This catch keeps a toy's wheel from rolling back. It must fall into mesh by itself, 2.5 times a second, while the foot around it rocks through 26°.

Datum: the catch's pivot, a fixed 2 mm steel pin between cheeks 4.1 mm either side of the middle plane.
- Wheel axis: 10.5 mm ahead and 4.5 mm below.
- Ratchet: 20 teeth between radii 4.1 and 5 mm, from 2.5 to 3.8 mm off the middle plane. The locking flank is radial and stands straight above the wheel's axis; rolling back drives it toward the pivot.
- Flange: 13.4 mm across, just inside the teeth, ending 2.5 mm off the middle plane.
- Lift is limited in the left foot by a 2.2 mm post, 4.9 mm ahead and 4.3 mm above, and in the right foot by the leg's wall. Clearing a tooth takes about 5°.
- Load: 4 N from a tooth.
- Two per toy, 400,000 a year; indoors. Only the gears of the toy's drive are greased; the foot runs dry.

A spring would be one more tiny piece to fit, so the catch falls by its own weight and must turn freely. Acetal slides well on the steel pin and on the teeth, and both must stay dry: the catch's weight turns it with only about 0.002 N mm, and grease round the pin would hold it up.

A sleeve 7.8 mm long, about 4.4 mm across with a 2.2 mm bore, fills the gap between the cheeks with 0.2 mm at each end and keeps the blade from tilting. The blade is 1.2 mm thick and sits at one end of the sleeve. It clears the flange by 0.2 mm and overlaps the teeth by 1.1 mm.

The tip is square and reaches to radius 4.2 mm, just off the tooth roots. The tooth pushes it about 4.6 mm above the wheel's axis, almost in line with the pivot at 4.5 mm, so the load does not lift it out. Behind the tip the lower edge is cut away to clear the next teeth. There the blade is 1.7 mm high, and 4 N gives about 11 MPa.

CAD program (build123d, mm):

```python
"""Pawl."""

import math
from build123d import *

def sin(angle):
    return math.sin(math.radians(angle))


def cos(angle):
    return math.cos(math.radians(angle))


def polar(at, reach, angle):
    return at[0] + reach * cos(angle), at[1] + reach * sin(angle)


DRAFT = 0.75
WHEEL_D = 16
WHEEL_HALF = 3.9
WHEEL_Y = 39
WHEEL = (WHEEL_Y, WHEEL_D / 2)
PAWL_AT = (49.5, 12.5)
PAWL_THICK = 1.2
WHEEL_BORE = 2.2
PAWL = [(4.2, 88.5), (6.6, 88.5), (8.3, 55), (12.4, 30), (10.4, 16), (5.3, 71)]  # corners, as radius and direction from the wheel
PIN = 2
FAR = 60  # past any piece


def post(at, d, z0, z1, draft=DRAFT):
    """A round post, d across at z0, that widens by its draft toward z1."""
    base, high = Plane((*at, z0), (1, 0, 0), (0, 0, z1 - z0)), abs(z1 - z0)
    if not draft:
        return Solid.make_cylinder(d / 2, high, base)
    return Solid.make_cone(d / 2, d / 2 + high * sin(draft) / cos(draft), high, base)


wheel = tuple(Vector(WHEEL) - Vector(PAWL_AT))
with BuildPart() as pawl:  # it drops into the ratchet by its own weight
    add(post((0, 0), PIN + 2.4, WHEEL_HALF, -WHEEL_HALF, -DRAFT))
    with BuildSketch(Plane.XY.offset(WHEEL_HALF)):
        Polygon(*(polar(wheel, *corner) for corner in PAWL[::-1]), align=None)
    extrude(amount=-PAWL_THICK)
    add(post((0, 0), WHEEL_BORE, -FAR, FAR, 0), mode=Mode.SUBTRACT)

result = pawl.part
```
